- Seat for one foot of a drone's liquid tank, which is lifted out for cleaning. Four per drone, 1,200 a year.
- Datum: on the frame rail's flat top, under the foot's nominal centre; y along the rail.
- Rail: 30 mm wide, its centreline 3 mm to one side of the datum, with M4 threads at y ±22.
- Tank foot: a flat disc 22 mm across and 4 mm thick, underside at z 24, with an M5 thread in its centre. It may stray 2 mm any way through moulding and heat.
- A 5 mm thumb screw comes up through a 9 mm hole in the rail, centred on the datum, into that thread.
- Load: up to 185 N downward at full thrust.
- Pesticide, fertiliser, sun and wash water.

Since the foot wanders, it gets a flat to stand on and no locating pin. A low rim of 13 mm inner radius surrounds the 11 mm foot: it guides the tank in and still leaves the 2 mm of stray. The thumb screw's hole is at least 9 mm wide for the same reason.

The rim rises 2.5 mm, to z 26.5, which leaves 1.5 mm of air under the tank. At 4 mm, as much as the foot is thick, it would touch the tank's underside at z 28 and might lift the foot off its flat.

At 1,200 a year a small mould pays, and PA6-GF30 is stiff enough. The foot presses with 185 N on about 316 mm², or 0.6 MPa.

The body is a 32 × 68 mm box, 24 mm high and open underneath, with 2.5 mm walls and 1° of draft, so it leaves a plain two-part tool. A column round the centre hole carries load straight down to the rail. Two wells sink the M4 heads onto a 2.5 mm floor, clear of the rim and the tank.

CAD program (build123d, mm):

```python
"""Tank guide."""

import math
from build123d import *

Z = Vector(0, 0, 1)
BOTH = (1, -1)


def slope(angle):
    return math.tan(math.radians(angle))


RAIL_X = 185
RAIL_W = 30
RAIL_H = 60
FRAME_TOP = RAIL_H / 2
DRAFT, WALL = 1, 2.5
TANK_GUIDE = (32, 68)
TANK_GUIDE_SCREW = 22
TANK_PLAY = 2
TANK_SCREW_HOLE = 5 + 2 * TANK_PLAY
BATTERY_SIZE = (237, 139, 312)
BATTERY_GUIDE, BATTERY_PLAY = (138, 66), 0.5
BATTERY_GROOVE, KEY_HALF, KEY_POINT = 24, 30, 25  # BATTERY and KEY values are for a battery guide that shares this code; they don't shape this part
BATTERY_GUIDE_H = RAIL_X - RAIL_W / 2 - BATTERY_SIZE[0] / 2 - BATTERY_PLAY
BATTERY_GUIDE_SCREWS = [(sx * 48, sy * 19) for sx in BOTH for sy in BOTH]
TANK_SEAT = 58
TANK_BOSS_FLANGE = 22
TANK_BOSS_T = 4
TANK_RIM_H = 2.5  # lower than the foot is thick, so that the tank clears the rim
COVER_DRAFT = 2


def rod(at, way, d, length):
    return Solid.make_cylinder(d / 2, length, Plane(Vector(at), z_dir=Vector(way)))


def taper(at, way, d0, d1, length):
    return Solid.make_cone(d0 / 2, d1 / 2, length, Plane(Vector(at), z_dir=Vector(way)))


def cut(*shapes):
    add(list(shapes), mode=Mode.SUBTRACT)


def outline(corners, plane=Plane.XY):
    """A sketch through corners (x, y) or (x, y, radius)."""
    with BuildSketch() as sketch:
        points = [tuple(c)[:2] for c in corners]
        Polygon(*(points if area(points) > 0 else points[::-1]), align=None)
        for x, y, radius in (c for c in map(tuple, corners) if len(c) == 3 and c[2]):
            fillet(sketch.vertices().sort_by_distance((x, y, 0))[0], radius)
    return plane * sketch.face()


def area(points):
    return sum(a[0] * b[1] - b[0] * a[1] for a, b in zip(points, [*points[1:], points[0]])) / 2


def whole(half):
    """A right half and its mirror image."""
    return [*half, *((-x, *rest) for x, *rest in reversed(half))]


def level(z):
    return Plane.XY.offset(z)


def well(at, way, d, height, wall=0.0):
    """The drafted hollow in which a screw head sits on a floor at 'at'; with wall, its outside."""
    start = Vector(at) + Vector(way) * (WALL - wall)
    return taper(start, way, d + 2 * wall, d + 2 * wall + 2 * height * slope(DRAFT), height)


def guide_body(tank, wall=0.0):
    """A tank or battery guide as one solid on the rail's face; with wall, the room inside it."""
    size, height = (TANK_GUIDE, TANK_SEAT - TANK_BOSS_T - FRAME_TOP) if tank else (BATTERY_GUIDE, BATTERY_GUIDE_H)
    with BuildPart() as body:
        with BuildSketch():
            RectangleRounded(size[0] - 2 * wall, size[1] - 2 * wall, 6 - wall)
        extrude(amount=height - wall, taper=DRAFT)
        if not wall:  # a rim round the tank's foot, or the pointed key that runs in the battery's groove
            half = (BATTERY_GROOVE - BATTERY_PLAY) / 2
            with BuildSketch(level(height)) as rim:
                if tank:
                    Circle(TANK_BOSS_FLANGE / 2 + TANK_PLAY + 2)
                else:
                    add(outline(whole([(half, -KEY_HALF, 3), (half, KEY_HALF - (half - 0.5) / slope(KEY_POINT), 6), (0.5, KEY_HALF)])))
                offset(amount=-2, kind=Kind.INTERSECTION, mode=Mode.SUBTRACT)
            extrude(rim.sketch, TANK_RIM_H if tank else TANK_BOSS_T, taper=COVER_DRAFT)
        elif tank:
            cut(taper((0, 0, 0), Z, TANK_SCREW_HOLE + 4, TANK_SCREW_HOLE + 4.6, height))
        cut(*(well((*p, 0), Z, 9, height, wall) for p in guide_screws(tank)))
    return body.part


def guide_screws(tank):
    return [(0, s * TANK_GUIDE_SCREW) for s in BOTH] if tank else BATTERY_GUIDE_SCREWS


tank = True

with BuildPart() as piece:
    add(guide_body(tank))
    cut(guide_body(tank, WALL))
    cut(*(rod((*p, 0), Z, 4.5, WALL) for p in guide_screws(tank)))
    if tank:
        cut(taper((0, 0, 0), Z, TANK_SCREW_HOLE + 0.6, TANK_SCREW_HOLE, TANK_SEAT - FRAME_TOP))
    else:  # cable way
        for s in BOTH:
            extrude(outline(whole([(14, 0), (12, 36, 4)]), Plane.YZ.offset(s * BATTERY_GUIDE[0] / 2)), 2 * WALL, both=True, mode=Mode.SUBTRACT)

result = piece.part
```
